- Front half of a rack power strip's case; carries its outlets, inlet and breaker. 20,000 a year.
- Datum: centre of the outer face; x right, y up, depth backward.
- Case outline, shared with the rear cover: 444.5 × 44 mm. The cover's walls start 16.9 mm deep; its lips lie inside, 1.2 mm below the outer surface.
- Cover screws: M3 countersunk, with undercut heads 5 mm wide, top and bottom, x = -185, 0, 185, 11 mm deep.
- Two outlet banks, bodies 149.4 × 34 mm, at x = -128.5 and 42.5; catches 1.0 to 1.3 mm behind their flanges.
- Inlet at x = 186: body 31.7 × 23.7 mm, side latches 10 mm wide spanning 35.9 mm.
- Breaker neck at x = 140: 12 mm, flat 5.2 mm below centre; must not turn.
- Earth post, 9 mm, at x = 160.5, welded from behind.
- Threads: M3 at x = ±213, y = 6 and -14.5; M4 in each end, y = ±11.5, 7.5 mm deep.
- Loads: 50 N on a bank, either way.

The piece is mostly holes in a face with four walls, so I pierce and fold it from DC01 in a progressive die. The clinch nuts and the earth post need bare steel, so they go in next; then I powder coat it, with threads and earth contacts masked.

The catches fix the sheet at 1 mm. That is too thin to tap, so the thread positions get 4.2 and 5.4 mm holes for M3 and M4 clinch nuts.

The walls reach 16.5 mm back and leave a 0.4 mm seam to the cover. The long walls run past the end walls, with 0.4 mm gaps at the corners, so nothing needs welding there.

Bank cut-outs are 150.2 × 34.4 mm. They leave 3 mm of flat sheet before the long bends, three thicknesses, so folding does not distort their edges. The inlet's opening widens to 36.3 mm at mid-height for its latches. The breaker's hole is D-shaped, with 0.2 mm clearance at the flat, which stops the neck turning. Countersinks 5 mm wide keep the cover screws flush within the rack unit.

The part in FreeCAD (millimetres):

```python
"""Front channel."""

import math

import FreeCAD as App
import Part
from FreeCAD import Vector

M3 = 3
M4 = 4
CLINCH = {M3: (4.2, 6.3, 1.5), M4: (5.4, 7.9, 2)}  # self-clinching nuts: shank, body and its height
LENGTH, HEIGHT, DEPTH = 444.5, 44, 38
SHEET, BEND_R = 1, 0.8
CORNER = SHEET + BEND_R
FLANGE = 16.5  # depth of the front channel
SEAM = 0.4
CASE_SCREWS, CASE_SCREW_DEPTH = (-185, 0, 185), 11  # the same underneath
SINK_D = 5
SINK_HOLE = 3.8
TRAY_HOLES = [(x, y) for x in (-213, 213) for y in (6, -14.5)]  # M3, for a cord tray
END_PITCH = 23  # four M4 on a square in each end of the case; the front two are in this piece
END_Y = (-END_PITCH / 2, END_PITCH / 2)
END_FRONT = (DEPTH - END_PITCH) / 2
BANKS_X = (-128.5, 42.5)
WAYS, PITCH = 6, 24.8
GROOVE = (23, 31.6, 6, 4.5)  # room for a plug's shroud in an outlet: width, height, chamfer and corner radius
SKIN = 1.2
BANK_L, BANK_H = (WAYS - 1) * PITCH + GROOVE[0] + 2 * SKIN, GROOVE[1] + 2 * SKIN
PLAY = 0.4  # of a moulding in its cut-out
BANK_CUT_L, BANK_CUT_H, BANK_CUT_R = BANK_L + 2 * PLAY, BANK_H + PLAY, 0.5
INLET_X = 186
INLET_CUT_W, INLET_CUT_H, INLET_CUT_R = 32.1, 24.1, 3
WING_W = 10
WING_T = 1.1
WING_GAP = 1
WING_SPAN = INLET_CUT_W - PLAY + 2 * (WING_GAP + WING_T)
BREAKER_X = 140
NECK_D, NECK_FLAT = 12, 5.2  # M12 x 1 with a flat
POST_X = 160.5
POST_D = 9
POST_HOLE = POST_D + 0.4


def trough(width, length):
    """U-section of an outside width, bent from sheet, with its web at the front."""
    u = width / 2
    y = -length / 2
    c = u - CORNER
    outer = CORNER * math.sqrt(0.5)
    inner = BEND_R * math.sqrt(0.5)

    def line(x1, z1, x2, z2):
        return Part.LineSegment(Vector(x1, y, z1), Vector(x2, y, z2)).toShape()

    def arc(x1, z1, x2, z2, x3, z3):
        return Part.Arc(Vector(x1, y, z1), Vector(x2, y, z2), Vector(x3, y, z3)).toShape()

    section = Part.Wire([
        line(-u, -FLANGE, -u, -CORNER),
        arc(-u, -CORNER, -c - outer, -CORNER + outer, -c, 0),
        line(-c, 0, c, 0),
        arc(c, 0, c + outer, -CORNER + outer, u, -CORNER),
        line(u, -CORNER, u, -FLANGE),
        line(u, -FLANGE, u - SHEET, -FLANGE),
        line(u - SHEET, -FLANGE, u - SHEET, -CORNER),
        arc(u - SHEET, -CORNER, c + inner, -CORNER + inner, c, -SHEET),
        line(c, -SHEET, -c, -SHEET),
        arc(-c, -SHEET, -c - inner, -CORNER + inner, -u + SHEET, -CORNER),
        line(-u + SHEET, -CORNER, -u + SHEET, -FLANGE),
        line(-u + SHEET, -FLANGE, -u, -FLANGE),
    ])
    return Part.Face(section).extrude(Vector(0, length, 0))


def closed_corners():
    """The four walls below the bends: the long ones run past the ends."""
    depth = FLANGE - CORNER
    end_width = HEIGHT - 2 * (SHEET + SEAM)
    long_walls = [
        Part.makeBox(LENGTH, SHEET, depth, Vector(-LENGTH / 2, y, -FLANGE))
        for y in (-HEIGHT / 2, HEIGHT / 2 - SHEET)
    ]
    end_walls = [
        Part.makeBox(SHEET, end_width, depth, Vector(x, -end_width / 2, -FLANGE))
        for x in (-LENGTH / 2, LENGTH / 2 - SHEET)
    ]
    return long_walls + end_walls


def window(x, width, height, radius=0):
    """Rectangular cut-out through the web, centred on x."""
    box = Part.makeBox(width, height, SHEET, Vector(x - width / 2, -height / 2, -SHEET))
    if radius:
        box = box.makeFillet(radius, [e for e in box.Edges if e.BoundBox.ZLength > SHEET / 2])
    return box


def web_hole(x, y, diameter):
    """Round hole through the web."""
    return Part.makeCylinder(diameter / 2, SHEET, Vector(x, y, -SHEET))


long_trough = trough(HEIGHT, LENGTH - 2 * CORNER).rotated(Vector(0, 0, 0), Vector(0, 0, 1), 90)
channel = long_trough.multiFuse([trough(LENGTH, HEIGHT - 2 * CORNER)] + closed_corners())
channel = channel.removeSplitter()

# a D-hole keeps the breaker from turning
neck_r = (NECK_D + PLAY) / 2
flat_y = -NECK_FLAT - PLAY / 2
flat_x = math.sqrt(neck_r**2 - flat_y**2)
flat_start = Vector(BREAKER_X - flat_x, flat_y, 0)
flat_end = Vector(BREAKER_X + flat_x, flat_y, 0)
neck = Part.Wire([
    Part.Arc(flat_start, Vector(BREAKER_X, neck_r, 0), flat_end).toShape(),
    Part.LineSegment(flat_end, flat_start).toShape(),
])
breaker = Part.Face(neck).extrude(Vector(0, 0, -SHEET))
banks = [window(x, BANK_CUT_L, BANK_CUT_H, BANK_CUT_R) for x in BANKS_X]
inlet = window(INLET_X, INLET_CUT_W, INLET_CUT_H, INLET_CUT_R)
wings = window(INLET_X, WING_SPAN + PLAY, WING_W + 2 * PLAY)
post = web_hole(POST_X, 0, POST_HOLE)
for cutter in [breaker] + banks + [inlet.fuse(wings), post]:
    channel = channel.cut(cutter)

# The M3 holes of the face
for x, y in TRAY_HOLES:
    channel = channel.cut(web_hole(x, y, CLINCH[M3][0]))
# The M4 holes at one depth, through both ends
for y in END_Y:
    channel = channel.cut(
        Part.makeCylinder(
            CLINCH[M4][0] / 2, LENGTH, Vector(-LENGTH / 2, y, -END_FRONT), Vector(1, 0, 0)
        )
    )

# The case screws above and below
for s in (-1, 1):
    inward = Vector(0, -s, 0)
    for x in CASE_SCREWS:
        head = Vector(x, s * HEIGHT / 2, -CASE_SCREW_DEPTH)
        hole = Part.makeCylinder(SINK_HOLE / 2, SHEET, head, inward)
        sink = Part.makeCone(SINK_D / 2, SINK_HOLE / 2, (SINK_D - SINK_HOLE) / 2, head, inward)
        channel = channel.cut(hole).cut(sink)

result = channel.removeSplitter()
Part.show(result)
```
